This frame carries a 2.5 inch drive (69.85 x 100.45 x 15 mm) in and out of a running server. Datum is the middle of the frame's underside at the housing's front edge, x right, y back, z up, in mm. The drive's plug end lies at y 99.95 and its base at z 0.4, with M3 side holes at y 9.35 and 85.95, z 3.4. The steel bay is 77.9 wide and 16.3 high inside and starts at y −6.5; a bump on its right wall at y 4, z 11.3 stands 1.5 inward and must stop an inverted frame. The bay's top is open but for a lip along each side, 1 thick, which reaches in to x ±34.45. An ejector lever turns on a 2 mm pin at x 32.5, y −15, and its catch button on another at x −18.5, y −10.5; the lever pulls with up to 45 N on a bar of the bay's right wall, which runs on to y −17.2 between z 1.5 and 14.3. Travel must end 0.4 before the drive's plug bottoms. A shield of 0.15 steel foil, pierced to a mesh from x −13 to 25 and z 3.2 to 12.6 for the air, lies against the back of the nose, and its legs run between drive and frame as far as y 13. Air enters from the front and should pass over the drive, and two light guides run along the left side. Quantity: 100,000 a year.

Rails, a hollow nose and pin holes in one piece call for injection moulding; I use flame-retardant PC-ABS. The tool parts at half height, with 0.6° of draft both ways and slides for the nose and each rail.

The rails reach x ±38.7, which leaves 0.25 mm to each bay wall, and their rear ends are chamfered to find the mouth. Two lugs, 1.1 mm high, stop against the front ends of the bay's lips, so a push ends there and not in the drive's socket.

The right rail's upper groove is open to the rear and passes the bump. The left rail's lower groove is shut over its last 12.5 mm, so an inverted frame is stopped at once. The nose has seven vents of 4.2 x 9.6 mm, and the drive stands 4.1 mm behind it, so that air can spread over the drive. The left rail's upper groove also takes the light guides.

CAD program (FreeCAD, mm):

```python
"""Carrier. The drive stands back from the nose, so that the air of the vents passes over it."""

import FreeCAD as App
import Part
from FreeCAD import Vector
from math import atan2, cos, degrees, radians, sin, tan

SIDES = (1, -1)  # right, left
FINE_DRAFT = 0.6
WALL = 2
PIN_D = 2
DRIVE, DRIVE_Y, DRIVE_Z, DRIVE_HOLES, DRIVE_HOLE_Z = (69.85, 100.45, 15), -0.5, 0.4, (14, 90.6), 3
DRIVE_END = DRIVE_Y + DRIVE[1]
CARRIER_HALF = 39.5
CARRIER_H = 15.8
NOSE_Y, NOSE_BACK, NOSE_END, NOSE_SLOT, NOSE_VENTS_X = -21, -6.5, -4.6, (2.2, 13.6), 6
RAIL_WEB, RAIL_X, RAIL_END = 37, 38.7, DRIVE_END + 4.5
FOIL, FOIL_LEG = 0.15, DRIVE_Y + 14  # the carrier's shield
LEVER_PIVOT = (32.5, -15)
LEVER_SWING = 42
LEVER_BACK = 4.1
LEVER_STOP = 2
ROCKER_PIVOT = (-18.5, -10.5)
BUTTON_X = -28.6
LAMPS = [(5.5, 9.6), (10.3, 13)]


def mirrored(right):
    """A whole outline from its right half."""
    return right + [(-x, y) for x, y in reversed(right)]


def block(x0, x1, y0, y1, z0, z1):
    corner = Vector(min(x0, x1), min(y0, y1), min(z0, z1))
    return Part.makeBox(abs(x1 - x0), abs(y1 - y0), abs(z1 - z0), corner)


def prism(points, direction):
    return Part.Face(Part.makePolygon(points + points[:1])).extrude(direction)


def prism_x(outline, x0, x1):
    """A prism along x from an outline in y and z."""
    return prism([Vector(x0, y, z) for y, z in outline], Vector(x1 - x0, 0, 0))


def make_drafted_faces(outline, pivot, z, height):
    """Walls and top over a counterclockwise outline that an arc about the pivot closes.

    The walls lean inwards; at the inner corners they meet in cones.
    """
    lean, rise = height * tan(radians(FINE_DRAFT)), Vector(0, 0, height)
    points = [Vector(x, y, z) for x, y in outline]
    normals = [Vector(a.y - b.y, b.x - a.x, 0).normalize() for a, b in zip(points, points[1:])]
    starts, ends = [None] * len(normals), [None] * len(normals)  # of the walls' top edges
    faces, arcs, rim = [], {}, []
    for i, normal in enumerate(normals):
        before = normals[i - 1]
        turn = atan2(before.cross(normal).z, before.dot(normal))
        if i > 0 and turn > 0:  # outer corner
            shift = (before + normal) * (lean / (1 + before.dot(normal)))
            starts[i] = ends[i - 1] = points[i] + rise + shift
            continue
        foot, center = (points[i], points[i]) if i > 0 else (points[-1], Vector(pivot[0], pivot[1], z))
        starts[i] = points[i] + rise + normal * lean
        ends[i - 1] = foot + rise + before * lean
        axis, angle = Vector(0, 0, 1 if turn > 0 else -1), degrees(abs(turn))
        faces.append(Part.makeLine(foot, ends[i - 1]).revolve(center, axis, angle))
        arcs[i] = Part.Vertex(ends[i - 1]).revolve(center, axis, angle)
    for i, (start, end) in enumerate(zip(starts, ends)):
        faces.append(Part.Face(Part.makePolygon([points[i], points[i + 1], end, start, points[i]])))
        if i in arcs:
            rim.append(arcs[i])
        rim.append(Part.makeLine(start, end))
    faces.append(Part.Face(Part.Wire(rim)))
    return faces


def make_nose_cores():
    """What the front slide forms in the carrier: the room for lever and button, vents, lamp windows."""
    (low, high), lean = NOSE_SLOT, (NOSE_BACK - NOSE_Y) * tan(radians(FINE_DRAFT))
    cores = prism_x(
        [(NOSE_Y, low), (NOSE_BACK, low + lean), (NOSE_BACK, high - lean), (NOSE_Y, high)],
        -35.2, CARRIER_HALF + 2,
    )
    side = prism(
        [Vector(-35.2, NOSE_Y, 0), Vector(lean - 35.2, NOSE_BACK, 0), Vector(-35.2, NOSE_BACK, 0)],
        Vector(0, 0, CARRIER_H),
    )
    stop = LEVER_PIVOT[0] - LEVER_STOP - 0.03
    post = block(stop - 3, stop, -11, NOSE_BACK, 0, 9.4)  # post that stops the open lever
    cores = cores.cut(side).cut(post)
    windows = []
    for i in range(-3, 4):
        x = NOSE_VENTS_X + 5.5 * i
        windows.append(block(x - 2.1, x + 2.1, NOSE_BACK - 1, NOSE_END + 0.1, CARRIER_H / 2 - 4.8, CARRIER_H / 2 + 4.8))
    for z, _ in LAMPS:
        windows.append(block(-38.3, -36.3, NOSE_Y, NOSE_Y + WALL, z - 1.1, z + 1.1))
    return cores.multiFuse(windows)


(px, py), inner, mid, rib = LEVER_PIVOT, DRIVE[0] / 2 + 0.02, CARRIER_H / 2, CARRIER_H - 1.4
edge, swing = py - LEVER_BACK + 0.03, radians(LEVER_SWING)
knee = px + (py - edge) * tan(swing / 2)  # the open lever lies on the bevel that begins here
round_r = py - edge
rail = [(RAIL_X, RAIL_END - 4), (RAIL_WEB, RAIL_END), (inner, RAIL_END), (inner, FOIL_LEG + 2), (inner + FOIL, FOIL_LEG), (inner + FOIL, NOSE_END)]
nose = [(-RAIL_X, NOSE_BACK), (-CARRIER_HALF, NOSE_BACK), (-CARRIER_HALF, NOSE_Y), (-35, NOSE_Y), (-35, NOSE_Y + 0.7),
        (-20.7, NOSE_Y + 0.7), (-20.7, edge), (px, edge)]
outline = [
    (px + round_r * sin(swing), py - round_r * cos(swing)),
    (RAIL_X, edge + (RAIL_X - knee) * tan(swing)),
    *mirrored(rail),
    *nose,
]

upper = make_drafted_faces(outline, LEVER_PIVOT, mid, mid)
lower = [face.mirror(Vector(0, 0, mid), Vector(0, 0, 1)) for face in upper]
carrier = Part.Solid(Part.Shell(upper + lower))
carrier = carrier.cut(make_nose_cores())

# spring seat
seat = Part.makeCone(1.45, 1.3, 2.2, Vector(BUTTON_X, NOSE_BACK + 0.1, mid), Vector(0, -1, 0))
carrier = carrier.fuse(seat)

bevel = prism_x(
    [(NOSE_END - 0.5, CARRIER_H), (NOSE_END, CARRIER_H), (NOSE_END, CARRIER_H - 0.5)],
    1 - inner, inner - 1,
)
carrier = carrier.cut(bevel)

for s, end in zip(SIDES, (RAIL_END, DRIVE_END - 8)):  # rails; upside down, the left one's shut groove meets the bay's key
    lead_in = prism_x(
        [(RAIL_END - 4, mid + s * mid), (RAIL_END, mid + s * mid), (RAIL_END, mid + s * (mid - 1.2))],
        -RAIL_X, RAIL_X,
    )
    carrier = (
        carrier
        .cut(block(s * RAIL_WEB, s * RAIL_X, 1, end, 0, 6.8))
        .cut(block(s * RAIL_WEB, s * RAIL_X, NOSE_END, RAIL_END, 8.2, rib))
        .cut(lead_in)
        .fuse(block(s * (RAIL_X - 4.2), s * (RAIL_X - 0.2), NOSE_BACK - 3, NOSE_BACK, CARRIER_H, CARRIER_H + 1.1))  # stops on the bay's lip
    )

carrier = carrier.cut(block(-36.3, -CARRIER_HALF, NOSE_Y + WALL, NOSE_END, 3.8, rib))

for y in DRIVE_HOLES:
    drive_screw = Part.makeCylinder(
        3.2 / 2, 2 * RAIL_WEB, Vector(-RAIL_WEB, DRIVE_END - y, DRIVE_Z + DRIVE_HOLE_Z), Vector(1, 0, 0)
    )
    carrier = carrier.cut(drive_screw)

for x, y in (LEVER_PIVOT, ROCKER_PIVOT):
    pin = Part.makeCylinder(PIN_D / 2 - 0.01, CARRIER_H, Vector(x, y, 0))
    carrier = carrier.cut(pin)

result = carrier.removeSplitter()
Part.show(result)
```
